Background: a mower's small front wheels are driven, and each also steers about a vertical axis through its middle.

Requirements, measured from the wheel's centre plane, outboard positive:

- Hub: 79 mm across, with a 43 mm radius flange at −24.5 that the tyre meets; the tyre's seat ends at +28.
- Eight keys on the hub, 3.4 mm wide and 1.6 mm high, from −24.5 to +18.
- Rolling radius 54 mm; nothing beyond 58 mm.
- In steering, the tyre must stay within 60 mm of the vertical axis.
- The wheel's carrier, which steers with it, has its face at −28.
- Drive: 2.5 Nm at most, both ways. Ground load: about 40 N.
- It must grip wet grass, yet turn on the spot without tearing it.
- No air pressure; mud, sun and frost.
- 6,000 a year.

The steering circle limits width as much as diameter. The tyre is moulded 107.6 mm across and 53 mm wide, and grows to about 109 mm across when it is stretched onto the hub. With its rounded shoulders it then sweeps about 57 mm, inside the 60 mm allowed. Inboard it ends at −25.6, 2.4 mm clear of the carrier.

It is solid natural rubber, pressed in a mould with a ring of tread segments. Plain natural rubber cracks in sun and ozone, the more so when it stays stretched, so the compound needs carbon black, wax and an antiozonant, as in car tyres. The bore is 77 mm, so it is stretched by 2 mm onto the hub and grips all round. Grooves take the eight keys. At 2.5 Nm each key pushes with 2.5 / 0.0395 / 8 = 8 N, which rubber bears easily. Adhesive keeps the tyre from walking off sideways.

Five staggered rows of 16 blocks give the grip. The middle ones stand only about 3 mm over the casing, and the leading and trailing flanks of all blocks slope at 25°, so the tyre can twist on the spot with less digging, and the mould segments can draw out. The flanks between the rows slope at only 4 to 5°, which is still enough draft.

The model, in CadQuery:

```python
"""Front tyre."""

import math
import cadquery as cq

SIDES = (-1, 1)  # inboard, outboard
FRONT_R = 54

FRONT_BLOCKS = 16
HUB_R, HUB_KEYS = 39.5, 8


def around(shape, count, start=0):
    return (
        cq.Workplane("XY")
        .polarArray(0, start, 360, count)
        .eachpoint(lambda loc: shape.val().moved(loc))
    )


def tread_block(profile, length, taper):
    """One block from its side view (radius, z) and its length."""
    crest = max(p[0] for p in profile)
    slope = math.tan(math.radians(taper))
    root, tip = length / 2 + 11 * slope, length / 2 - 5 * slope
    plan = (
        cq.Workplane("XY")
        .polyline([(crest - 15, -root), (crest + 1, -tip), (crest + 1, tip), (crest - 15, root)])
        .close()
        .extrude(40, both=True)
    )
    return cq.Workplane("XZ").polyline(profile).close().extrude(length / 2, both=True).intersect(plan)


r = FRONT_R - 0.2
bore = HUB_R - 1  # stretched over the hub
casing = [(bore, -24.5), (r - 5.5, -24.5), (r - 2.4, 1), (r - 5.2, 27), (bore - 0.4, 27.4)]
section = cq.Sketch().polygon(casing + casing[:1])
for corner, radius in zip(casing[1:4], (5, 120, 6)):
    section = (
        section.reset()
        .vertices(cq.selectors.NearestToPointSelector((*corner, 0)))
        .fillet(radius)
    )
section = section.reset()

rows = [([(r - 6, -3.5), (r, -3), (r, 5), (r - 6, 5.5)], 11.5, 0)]
for side in SIDES:
    rows.append(([(r - 7, 1 + side * 6), (r - 0.2, 1 + side * 6.5), (r - 0.9, 1 + side * 14), (r - 7, 1 + side * 14.5)], 11.5, 0.5))
    rows.append(([(r - 8, 1 + side * 16), (r - 1.3, 1 + side * 16.5), (r - 2.8, 1 + side * 23.5),
                  (r - 9.5, 1 + side * 26.6), (r - 10.5, 1 + side * 24)], 10, 0))

tyre = cq.Workplane("XZ").placeSketch(section).revolve(360, (0, 0, 0), (0, 1, 0))
for profile, length, phase in rows:
    block = tread_block(profile, length, 25)  # the blocks have sloping flanks
    tyre = tyre.union(around(block, FRONT_BLOCKS, phase * 360 / FRONT_BLOCKS))

key = (
    cq.Workplane("XY", origin=(HUB_R - 0.65, 0, -24.5))
    .rect(4.7, 3.6)
    .extrude(24.5 + 18.3, taper=0.6)
)
tyre = tyre.cut(around(key, HUB_KEYS))

result = tyre
```
